One sloping half of a drone's inverted V-tail runs from a flat top bridge down to the right boom. Its section is a symmetric aerofoil of 182 mm chord, 10% thick. Measure back from the leading edge and down the panel from the top corner. The bridge's hollow oval spigot, 44 x 9 x 12 mm, enters the top end, centred 66 mm back. A carbon tube 25 mm in diameter, parallel to the chord, lies 443 mm down and reaches 79 mm back. An 8 x 6 mm carbon spar tube lies 28 mm back and ends 425 mm down.

A control surface 381 mm long, with a nose radius of 5.2 mm, hinges on a 2 mm rod 135 mm back, from 27 mm down. Its 30 x 35 x 10 mm servo has its output 67 mm back and 294 mm down, with a 58 x 68 mm cover on the inner face. Air load reaches 36 N. Rain. Twenty a year.

Taken as a cantilever from the boom, 36 N at mid-length makes about 8 N m. The 8 x 6 mm spar tube bears that at some 230 MPa. It ends 5.5 mm short of the tail tube; the nylon between is to be tested. The panel is a 0.9 mm skin of sintered PA12.

Three ribs of 1.2 mm support the skin, and a web ties the spar's seat to both faces. At the boom the panel swells into a 28 mm round pod with a 25.3 mm socket, 90 mm deep, for the tail tube.

The control surface swings in a round cove with 0.7 mm of clearance, between three 6 mm hinge lugs. Servo forces would flex a thin skin, so a rib and two webs of 1.6 mm join the servo's bosses to spar, cove and cover seat.

Powder must leave a closed shell. The ribs have windows, and six 5 mm cross holes open the long spar seat.

Rain that enters round the servo's arm runs down into the pod. Without a drain it would stand some 2 mm deep behind the socket, then spill into the tail tube. So an 8 mm hole goes through the pod's wall, 92 mm back, at the lowest point as the panel stands on the drone. A 3 mm hole could stay shut: surface tension can hold up to 10 mm of water in it, and only 4 mm, the 1.8 mm wall included, stands there before the spill. An 8 mm hole holds 3.7 mm at most.

The part in CadQuery (millimetres):

```python
"""Right tail panel."""

import math
import cadquery as cq

FAR = 300
WING_SKIN = 0.9
RIB = 1.2
NOSE_GUARD = 1
BOND = 0.3
SLIP = 0.3
TRAILING_EDGE = 1.0  # four-digit section
SPIGOT_W = 44
SPIGOT_H = 9
SPIGOT_L = 12
BOOM_Z = 323
TUBE_D = 25
TUBE_BORE = 23
TAIL_LE, TAIL_CHORD, TAIL_THICK, TAIL_Z, TAIL_SLOPE, ELBOW_R = -771, 182, 10, 647, 47, 16
TAIL_SPAN = (TAIL_Z - BOOM_Z) / math.sin(math.radians(TAIL_SLOPE))
ELBOW = ELBOW_R * math.tan(math.radians(TAIL_SLOPE / 2))
TAIL_POD, TAIL_POD_SKIN = [(11, 14), (-100, 14), (-150, 12), (-176, 8), (-186, 0)], 1.8  # x, radius
TAIL_SPAR_X, TAIL_SPAR_D, TAIL_SPAR_L, TAIL_SPIGOT_X, TAIL_RIBS_Y = -28, 8, 418, -66, (125, 225, 345)
TAIL_SPAR_VENT_D, TAIL_SPAR_WINDOWS_Y = 6.5, (70, 150, 200, 260, 320, 385)  # the powder's ways out of the spar's seat
STUB_X = (-850, -718)  # the tail's own length of boom tube
TAIL_DRAIN_X, TAIL_DRAIN_D = -92, 8  # behind the tail tube; wide, so that surface tension can't hold the water
RUDDER_HINGE_X, RUDDER_HINGE_Y, RUDDER_L, RUDDER_R = -135, 27, 381, 5.2
RUDDER_LINK_Y, RUDDER_LINK_TILT = 267, 1
HINGE_D, HINGE_PAST, LUG_W, LUG_D, LUGS_AT, END_GAP, COVE_GAP = 2, 12, 6, 6.4, (0.2, 0.5, 0.8), 1, 0.7
LINK_L = 68
SERVO_X = (-23, 7)
SERVO_T = 10
SERVO_LUGS = [(-27, -13), (11, -13)]
SERVO_WEB = 1.6
SERVO = (LINK_L, 0, 0)
COVER, COVER_SIZE, COVER_HOLES = (60, -16, -7), (58, 68, 1), [(x, y) for x in (-22, 22) for y in (-29, 29)]


def steps(first, last, count):
    return [first + (last - first) * k / (count - 1) for k in range(count)]


def foil(u):
    """x and half thickness at the share u of the chord."""
    half = TAIL_THICK / 20 * (0.2969 * math.sqrt(u) - 0.126 * u - 0.3516 * u ** 2 + 0.2843 * u ** 3 - 0.1036 * u ** 4)
    return -u * TAIL_CHORD, TAIL_CHORD * half + u * TRAILING_EDGE / 2


def aerofoil(wall=0):
    """The points of the tail's section; with a wall, the room inside it, which stops short of the trailing edge."""
    def spot(s):
        x, half = foil(s * s)
        return cq.Vector(x - bool(wall) * NOSE_GUARD * (1 - s * s) ** 8, math.copysign(half, s))
    last = 1 - wall * 125 / TAIL_CHORD / TAIL_THICK
    points = []
    for s in steps(-1, 1, 25):
        s = math.copysign(abs(s) ** 1.15, s) * math.sqrt(last)
        along = (spot(s + 0.001) - spot(s - 0.001)).normalized()
        points.append(spot(s) + cq.Vector(-along.y, along.x) * wall)
    return points


def block(xs, ys, zs):
    return (
        cq.Workplane("XY")
        .box(*(abs(b - a) for a, b in (xs, ys, zs)))
        .translate((sum(xs) / 2, sum(ys) / 2, sum(zs) / 2))
    )


def posts(points, d, z0, z1):
    """Round bosses, or holes, from z0 to z1."""
    return cq.Workplane("XY", origin=(0, 0, z0)).pushPoints(points).circle(d / 2).extrude(z1 - z0)


def rod_x(y, d, x0, x1):
    return cq.Workplane("YZ", origin=(x0, y, 0)).circle(d / 2).extrude(x1 - x0)


def rod_y(x, d, y0, y1):
    return cq.Workplane("XZ", origin=(x, y0, 0)).circle(d / 2).extrude(y0 - y1)


def pad(size, z0, z1, grow=0):
    """A rounded rectangle of (length, width, corner) from z0 to z1, grown all round."""
    return (
        cq.Workplane("XY", origin=(0, 0, z0))
        .rect(size[0] + 2 * grow, size[1] + 2 * grow)
        .extrude(z1 - z0)
        .edges("|Z")
        .fillet(size[2] + grow)
    )


def spigot(z0, z1, grow=0):
    """The oval plug that locates a bonded panel."""
    return (
        cq.Workplane("XZ", origin=(TAIL_SPIGOT_X, ELBOW + z0, 0))
        .slot2D(SPIGOT_W + 2 * grow, SPIGOT_H + 2 * grow)
        .extrude(z0 - z1)
    )


def cove(wall=0):
    """The room that a control surface swings in; with a wall, what closes the panel round it."""
    reach, lip = RUDDER_R + COVE_GAP + wall, 0.62 * RUDDER_R + wall
    high = math.sqrt(reach ** 2 - lip ** 2)
    past = END_GAP + wall
    room = (
        cq.Workplane("XZ", origin=(0, -past, 0))
        .moveTo(lip, high)
        .threePointArc((reach, 0), (lip, -high))
        .lineTo(lip, -25)
        .lineTo(-80, -25)
        .lineTo(-80, 25)
        .lineTo(lip, 25)
        .close()
        .extrude(-(RUDDER_L + 2 * past))
    )
    if wall:
        room = room.union(rod_y(0, LUG_D, -HINGE_PAST - 2, RUDDER_L + 25))
    else:
        for share in LUGS_AT:
            y = share * RUDDER_L
            room = room.cut(rod_y(0, LUG_D, y - LUG_W / 2, y + LUG_W / 2))
            room = room.cut(block((0, 12), (y - LUG_W / 2, y + LUG_W / 2), (-2.4, 2.4)))
    return room.translate((RUDDER_HINGE_X, RUDDER_HINGE_Y, 0))


def at_link(bay):
    return (
        bay.rotate((0, 0, 0), (0, 1, 0), RUDDER_LINK_TILT)
        .translate((RUDDER_HINGE_X, RUDDER_HINGE_Y + RUDDER_LINK_Y, 0))
    )


def bay_frame(spar):
    """The seat of a servo's cover, and the bosses of both. Webs tie the servo's bosses to the cover's, and a rib ties them to cove and spar."""
    (back, y), (front, _) = SERVO_LUGS
    frame = (
        block((5, spar), (y - SERVO_WEB / 2, y + SERVO_WEB / 2), (-25, 25))
        .cut(block((back - 6, front + 6), (y - 2, y + 2), (-30, 1)).translate(SERVO))
        .cut(block((SERVO_X[0] - 0.5, SERVO_X[1] + 0.5), (y - 2, y + 2), (0, SERVO_T / 2 + 0.5)).translate(SERVO))
        .cut(rod_y(24, 6, y - 2, y + 2))  # the lead's way
    )
    web_y = [COVER[1] + hole[1] for hole in COVER_HOLES[:2]]
    for x in (back - 2, front + 2):
        frame = frame.union(block((x - SERVO_WEB / 2, x + SERVO_WEB / 2), web_y, (1, 25)).translate(SERVO))
    return (
        frame
        .union(pad((*COVER_SIZE[:2], 4), -4, 2, grow=1.2).translate(COVER))
        .union(posts(COVER_HOLES, 5.5, 0, 30).translate(COVER))
        .union(posts(SERVO_LUGS, 5.5, 1, 20).translate(SERVO))
    )


def bay_cuts():
    return (
        pad((*COVER_SIZE[:2], 4), -6, COVER_SIZE[2] / 2, grow=SLIP)
        .union(pad((COVER_SIZE[0] - 7, COVER_SIZE[1] - 17, 2), 0, 2.5))
        .union(posts(COVER_HOLES, 1.7, 0, 7.5))
        .translate(COVER)
        .union(posts(SERVO_LUGS, 1.7, 0, 6.5).translate(SERVO))
    )


def body(wall):
    skin = TAIL_POD_SKIN * bool(wall)
    profile = [(x + skin * (r == 0), max(r - skin, 0)) for x, r in TAIL_POD]
    pod = (
        cq.Workplane("XY", origin=(0, TAIL_SPAN, 0))
        .moveTo(profile[0][0], 0)
        .lineTo(*profile[0])
        .lineTo(*profile[1])
        .spline(profile[2:], tangents=[(-1, 0), (0, -1)], includeCurrent=True)
        .close()
        .revolve(360, (0, 0, 0), (1, 0, 0))
    )
    panel = (
        cq.Workplane("XZ", origin=(0, ELBOW - wall, 0))
        .spline(aerofoil(wall), parameters=list(range(25)))
        .close()
        .extrude(-(TAIL_SPAN - ELBOW - 2 + wall))
    )
    return pod.union(panel)


def make_left_tail_panel():
    stub_end = STUB_X[0] - TAIL_LE

    frame = block((-FAR, 10), (0, ELBOW + 1.6), (-20, 20))
    for y in TAIL_RIBS_Y:
        rib = (
            block((-FAR, 10), (y - RIB / 2, y + RIB / 2), (-20, 20))
            .cut(cq.Workplane("XY").box(66, 4, 9).edges("|Y").fillet(4).translate((-76, y, 0)))
            .cut(rod_y(-13, 6, y - 2, y + 2))
        )
        frame = frame.union(rib)
    frame = (
        frame
        .union(spigot(-1, SPIGOT_L, grow=1.3))
        .union(rod_y(TAIL_SPAR_X, TAIL_SPAR_D + 2.2, 0, TAIL_SPAN))
        .union(block((TAIL_SPAR_X - 0.5, TAIL_SPAR_X + 0.5), (0, TAIL_SPAN), (-20, 20)))
        .union(rod_x(TAIL_SPAN, 2 * TAIL_POD[0][1] + 1, stub_end - 5, 20))
        .union(cove(RIB))
        .union(at_link(bay_frame(TAIL_SPAR_X - RUDDER_HINGE_X)))
    )

    drain = (
        cq.Workplane("XY")
        .circle(TAIL_DRAIN_D / 2)
        .extrude(-TAIL_POD[0][1] - 1)
        .rotate((0, 0, 0), (1, 0, 0), TAIL_SLOPE)
        .translate((TAIL_DRAIN_X, TAIL_SPAN, 0))
    )
    cuts = (
        cove()
        .union(rod_y(RUDDER_HINGE_X, HINGE_D + BOND, RUDDER_HINGE_Y - 30, RUDDER_HINGE_Y + RUDDER_L + HINGE_PAST))
        .union(rod_y(TAIL_SPAR_X, TAIL_SPAR_D + BOND, ELBOW - 1, ELBOW + TAIL_SPAR_L))
        .union(rod_y(TAIL_SPAR_X, TAIL_SPAR_VENT_D, TAIL_SPAR_L, TAIL_SPAN))
    )
    for y in TAIL_SPAR_WINDOWS_Y:
        cuts = cuts.union(rod_x(y, 5, TAIL_SPAR_X - 6, TAIL_SPAR_X + 6))
    cuts = (
        cuts
        .union(rod_y(-13, 6, ELBOW - 1, ELBOW + 3))
        .union(spigot(-2, SPIGOT_L + 1, grow=BOND / 2))
        .union(rod_x(TAIL_SPAN, TUBE_D + BOND, stub_end, 21))
        .union(rod_x(TAIL_SPAN, TUBE_BORE - 3, stub_end - 6, 0))
        .union(drain)  # drain, straight down on the drone
        .union(at_link(bay_cuts()))
    )

    # A printed shell: the skin less its room, in which the frame stays standing; then the cuts.
    void = body(WING_SKIN).cut(frame)
    return body(0).cut(void).cut(cuts)


piece = make_left_tail_panel()

result = piece.mirror("XZ")
```
